- Gives a grooved toy block a male end, so that it can slide into a neighbour's groove.
- Datum: the block's end face, on its axis. The block has a socket 3 mm deep: 3.6 mm round, with a cross slot 7 x 1.3 mm at 45 degrees.
- Behind the socket, a 1.45 mm bore runs to 8 mm below the face. A grooved steel pin, 1.5 x 10 mm, is driven in along the axis.
- The neighbour's groove is 4 mm round (4.05 mm in the base plate), centred 2.1 mm under its face, with a 3 mm mouth. Some grooves have a flat floor at 2.7 mm. The block may enter in either of two directions at right angles.
- Worst pull: about 140 N, when a child pushes the top of the toy.
- Must hold by friction, slide by hand, and never come out of the block. Used indoors.
- 40,000 a year.

Two fits meet in this small piece: permanent in the block, sliding in the groove. PA6 is tough enough for both, and moulding with two slides forms the undercut head.

The head is 4.09 mm across and follows the channel's round section in both directions, so it enters either way round. At 2.55 mm high it clears a 2.7 mm floor. Its corners are cut back to lead it in. The 2.9 mm square neck passes the 3 mm mouth.

The spigot is 0.09 mm larger than its socket, and its fins stop it from turning. It is 3 mm long, so that it stops on the socket's floor. It has no shoulder to stop it: only two corners of the neck overlap the block's face, by 0.25 mm. With a spigot of 2.8 mm the stud could be pressed 0.2 mm too deep, and its head would then overlap each lip of a 4 mm groove by 0.2 mm in place of 0.06, too much to slide by hand. A 1.45 mm hole runs right through for the steel pin, which bites in stud and block. The neck keeps 2.9² - 1.65 = 6.8 mm², so 140 N gives about 21 MPa. Whether the pin holds that pull has to be tested.

The part in FreeCAD (millimetres):

```python
"""Block stud. Head below z = 0, keyed spigot above."""

import math
import FreeCAD as App
import Part
from FreeCAD import Vector

GRID = 15
LEAD_IN = 0.3
TIGHT = 0.09  # on the diameter of head and spigot; the moulds of all faces that grip are tuned to +-0.03
CHANNEL_D = 4
CHANNEL_AT = 2.1  # its centre under the face
STUD_W = CHANNEL_D + TIGHT
STUD_NECK = 2.9
STUD_H = 2.55
STUD_CORNER = 0.4  # lead-in on the head's four corners
SOCKET_D, SOCKET_DEPTH = 3.6, 3
FIN_L, FIN_W = 7, 1.3  # keys the stud in its socket
STUD_PIN_D = 1.5
STUD_PIN_TIGHT = 0.05
X = Vector(1, 0, 0)
Z = Vector(0, 0, 1)


def stud(width=STUD_W):
    """The system's stud on z = 0: its head fits the groove both ways round."""
    r = width / 2
    neck = STUD_NECK / 2
    neck_top = CHANNEL_AT - math.sqrt(r**2 - neck**2)
    top = math.sqrt(r**2 - (STUD_H - CHANNEL_AT) ** 2)

    def at(x, z):
        return Vector(x, -STUD_W, z)

    outline = Part.Wire([
        Part.LineSegment(at(-neck, 0), at(neck, 0)).toShape(),
        Part.LineSegment(at(neck, 0), at(neck, neck_top)).toShape(),
        Part.Arc(at(neck, neck_top), at(r, CHANNEL_AT), at(top, STUD_H)).toShape(),
        Part.LineSegment(at(top, STUD_H), at(-top, STUD_H)).toShape(),
        Part.Arc(at(-top, STUD_H), at(-r, CHANNEL_AT), at(-neck, neck_top)).toShape(),
        Part.LineSegment(at(-neck, neck_top), at(-neck, 0)).toShape(),
    ])
    bar = Part.Face(outline).extrude(Vector(0, 2 * STUD_W, 0))
    head = bar.common(bar.rotated(Vector(), Z, 90))
    across_corners = (STUD_W - STUD_CORNER) * math.sqrt(2)
    corners = Part.makeBox(across_corners, across_corners, GRID,
                           Vector(-across_corners / 2, -across_corners / 2, -GRID / 2))
    return head.common(corners.rotated(Vector(), Z, 45)).removeSplitter()


def stud_key(over=0):
    """The section of the stud's spigot, and of its socket."""
    r = (FIN_W + over) / 2
    end = (FIN_L + over) / 2
    c = end - r
    fin = Part.Face(Part.Wire([
        Part.LineSegment(Vector(-c, -r, 0), Vector(c, -r, 0)).toShape(),
        Part.Arc(Vector(c, -r, 0), Vector(end, 0, 0), Vector(c, r, 0)).toShape(),
        Part.LineSegment(Vector(c, r, 0), Vector(-c, r, 0)).toShape(),
        Part.Arc(Vector(-c, r, 0), Vector(-end, 0, 0), Vector(-c, -r, 0)).toShape(),
    ]))
    core = Part.Face(Part.Wire(Part.Circle(Vector(), Z, (SOCKET_D + over) / 2).toShape()))
    section = core.fuse(fin).removeSplitter().Faces[0]
    return section.rotated(Vector(), Z, 45)


width = STUD_W

piece = stud_key(TIGHT).extrude(Vector(0, 0, SOCKET_DEPTH))  # stops on the socket's floor
piece = piece.makeChamfer(LEAD_IN, [e for e in piece.Edges if e.CenterOfMass.z > SOCKET_DEPTH - 0.01])
piece = piece.fuse(stud(width).rotated(Vector(), X, 180)).removeSplitter()
pin_hole = Part.makeCylinder((STUD_PIN_D - STUD_PIN_TIGHT) / 2, STUD_H + SOCKET_DEPTH, Vector(0, 0, -STUD_H))
piece = piece.cut(pin_hole)

result = piece
Part.show(result)
```
